Where a torch head meets its butane cartridge, a seal must close on the cartridge's stem before the valve opens.

- Stem: 4 mm across, pushed in from below at every cartridge change, 500 times in all.
- Seat: a pocket 8.4 mm across and 2 mm deep, with a 4.3 mm hole in its floor. A flat metal flange closes the top, except for a 4.7 mm hole over the stem.
- The stem stops 0.6 mm above that flange's face, and only then starts to be pressed open. The seal must touch it clearly earlier.
- The joint between pocket and flange must be tight too.
- Butane vapour comes from above, at up to 6 bar.
- The stem may arrive slightly off centre.
- 300,000 a year.

One ring has to seal twice: on a sliding stem and between two metal faces. I compression-mould it in NBR, which resists butane.

The outer rim is 8 mm across and 2.4 mm high. The 2 mm pocket squeezes it by 17%, which seals the flange joint and holds the ring in place.

The lip has a 3.5 mm bore, so a 4 mm stem stretches it by 0.5 mm. It points up into the gas, whose pressure then presses it tighter on the stem. A plain O-ring would follow an off-centre stem less well.

Below the lip the bore flares to 6 mm, which guides a stem that comes in off centre. The lip's top lies 0.3 mm under the flange, so the stem has passed it 0.9 mm before it is stopped. The mould parts at the top of the rim and lip, which keeps flash off the sealing bore.

CAD program (FreeCAD, mm):

```python
"""Stem seal. The lip points into the gas, whose pressure tightens it on the stem.

Z points up; the origin is at the ring's mid-height, 1 mm below the flange's face. The ring is drawn unsqueezed.
"""

import FreeCAD as App
import Part
from FreeCAD import Vector

STEM_SEAL_D, STEM_SEAL_H, STEM_SEAL_LIP, STEM_SEAL_TOP = 8, 2.4, 3.5, 0.7  # clamped by its rim

rim, lip, top = STEM_SEAL_D / 2, STEM_SEAL_LIP / 2, STEM_SEAL_H / 2
profile = Part.makePolygon([
    Vector(rim, 0, -top),
    Vector(rim, 0, top),
    Vector(rim - 1, 0, top),
    Vector(rim - 1.2, 0, 0.2),
    Vector(lip + 0.6, 0, STEM_SEAL_TOP),
    Vector(lip, 0, STEM_SEAL_TOP),
    Vector(lip, 0, 0.2),
    Vector(rim - 1, 0, -top),
    Vector(rim, 0, -top),
])
seal = Part.Face(profile).revolve(Vector(0, 0, 0), Vector(0, 0, 1), 360)

result = seal
Part.show(result)
```
